- Where a hanging cable loop meets the top of a lifting column, this part holds the loop's upper end and takes its pull off the plugs.
- Datum: axis of the ball screw inside the column, and the underside of the head plate.
- Cables run upright at x = 119: one of 9.7 mm at y = −8 and a 13 mm conduit at y = 6. They continue up through an opening in the plate.
- A loose cap, 46 × 16 × 9 mm, presses them from the right. Its centre is 30 mm below the plate, with 2.9 mm thread-forming screws 36 mm apart.
- The plate is only 3.5 mm thick here and has screw holes at x = 104, y = −8 and 6.
- The column's side is at x = 32, with an M3 thread at y = −13, 44 mm down.
- Allow 20 N of pull in any direction. The loop flexes at every lift.
- Cables carry fitted plugs, so they cannot be threaded through a closed hole.
- 12 a year.

The cables must go in sideways, so the seat is open to the right and the cap closes it. Above the seat a 29 mm wide notch stays open on the same side and leads the cables up to the plate. Its back covers 2.5 mm of the plate's 16 mm wide opening. The 13.5 mm left is too little for the motor cable's M12 plug, about 15 mm across, and a deeper notch alone would not do, because the seat stands in the plug's way below. A 16 mm channel therefore runs from the opening down and to the right, 9° from upright, through the back of the notch and over the conduit's groove. The plug goes up through it with this part in place, while the cap is off and before the conduit is laid in. Leaning, it takes 15 / cos 9° + 3.5 × tan 9° = 15.7 mm of the opening's 16 mm. The grooves are 0.3 mm under the cable sizes and grip the jackets. The channel widens the conduit's groove toward the top, but leaves its bottom whole.

The thin plate is a poor support against rocking: 20 N at the clamp, 30 mm down, makes 0.6 Nm. A stay, 12 × 3 mm, therefore runs from the bottom of the seat to the column's side. In direct pull it sees 20 / 36 = 0.6 MPa. Its foot is loaded harder, because the screw sits 7.5 mm below the stay's middle: at most 20 × 7.5 = 150 Nmm, on the 8.6 mm of width left beside the hole, gives 150 / (8.6 × 3² / 6) = 12 MPa. That is a quarter of the strength of printed PA12, about 48 MPa.

Grooves, notch and stay in one piece suit printing in PA12, which needs no mould. The 2.9 mm screws form their threads in 2.3 mm pilot holes, so there are no inserts.

The part in OpenSCAD (millimetres):

```openscad
// Loop anchor. The cables are laid in from the right. A stay reaches across to the column.

$fn = 96;
eps = 0.01;

CLEAR_M3 = 3.4;
PILOT_HOLE = 2.3;  // for 2.9 thread-forming screws

UP = 0;  // ways, as turns about y
RIGHT = 90;

function row(count, pitch, middle = 0) =
    [for (k = [0 : count - 1]) middle + (k - (count - 1) / 2) * pitch];

MOTOR_CABLE = 9.7;
CONDUIT = 13;
SQUEEZE = 0.3;
LOOP_OUT = 119;
LOOP_Y = -1;
LOOP_DROP = 38;
LOOP_WAYS = [[-7, MOTOR_CABLE], [7, CONDUIT]];
LOOP_CLAMP = [46, 16, 9];
LOOP_CLAMP_SCREWS = row(2, 36);
STAY_W = 12;
STAY_T = 3;
STAY_Y = -13;
STAY_SCREW_Z = -44;
COLUMN_W = 64;
LOOP_SCREW_X = 104;
PLUG_WAY = 16;
PLUG_LEAN = -atan(0.16);  // the motor cable's M12 plug passes, leaning 9 degrees to clear the seat

width = LOOP_CLAMP[0];
length = LOOP_CLAMP[1];
thick = LOOP_CLAMP[2];
out = LOOP_OUT + thick;
seat = length - LOOP_DROP;
side = COLUMN_W / 2;

module holes(spots, way, d, depth) {
    for (p = spots)
        translate(p)
            rotate([0, way, 0])
                translate([0, 0, -depth])
                    cylinder(d = d, h = depth + eps);
}

module block(xs, ys, zs) {
    translate([xs[0], ys[0], zs[0]])
        cube([xs[1] - xs[0], ys[1] - ys[0], zs[1] - zs[0]]);
}

module rounded_rectangle(w, h, r) {
    offset(r = r)
        square([w - 2 * r, h - 2 * r], center = true);
}

module loop_grooves() {
    for (way = LOOP_WAYS)
        translate([LOOP_OUT, LOOP_Y + way[0], -LOOP_DROP - eps])
            cylinder(d = way[1] - SQUEEZE, h = length + 2 * eps);
}

module loop_seat() {
    loop_grooves();
    holes([for (y = LOOP_CLAMP_SCREWS) [LOOP_OUT, LOOP_Y + y, length / 2 - LOOP_DROP]],
          RIGHT, PILOT_HOLE, 9);
}

module body() {
    translate([0, LOOP_Y + width / 2, 0])
        rotate([90, 0, 0])
            linear_extrude(width)
                polygon([
                    [99, 0], [99, -12], [108, seat], [108, -LOOP_DROP],
                    [LOOP_OUT, -LOOP_DROP], [LOOP_OUT, seat + 0.3],
                    [out, seat + 0.3], [out, 0]
                ]);
}

module stay() {
    ys = row(2, STAY_W, STAY_Y);
    block([side, 108 + eps], ys, [-LOOP_DROP, STAY_T - LOOP_DROP]);
    block([side, side + STAY_T], ys, [STAY_SCREW_Z - 5, STAY_T - LOOP_DROP]);
}

difference() {
    union() {
        body();
        stay();
    }
    loop_seat();
    translate([out, LOOP_Y, seat])
        linear_extrude(-seat + eps)
            rounded_rectangle(32, 29, 5);
    // from the plate's opening, over the conduit's groove
    holes([[LOOP_OUT - 1.5, LOOP_Y + LOOP_WAYS[1][0], 1.75]], PLUG_LEAN, PLUG_WAY, 45);
    holes([[side + STAY_T, STAY_Y, STAY_SCREW_Z]], RIGHT, CLEAR_M3, STAY_T + eps);
    holes([for (way = LOOP_WAYS) [LOOP_SCREW_X, LOOP_Y + way[0], 0]], UP, PILOT_HOLE, 8);
}
```
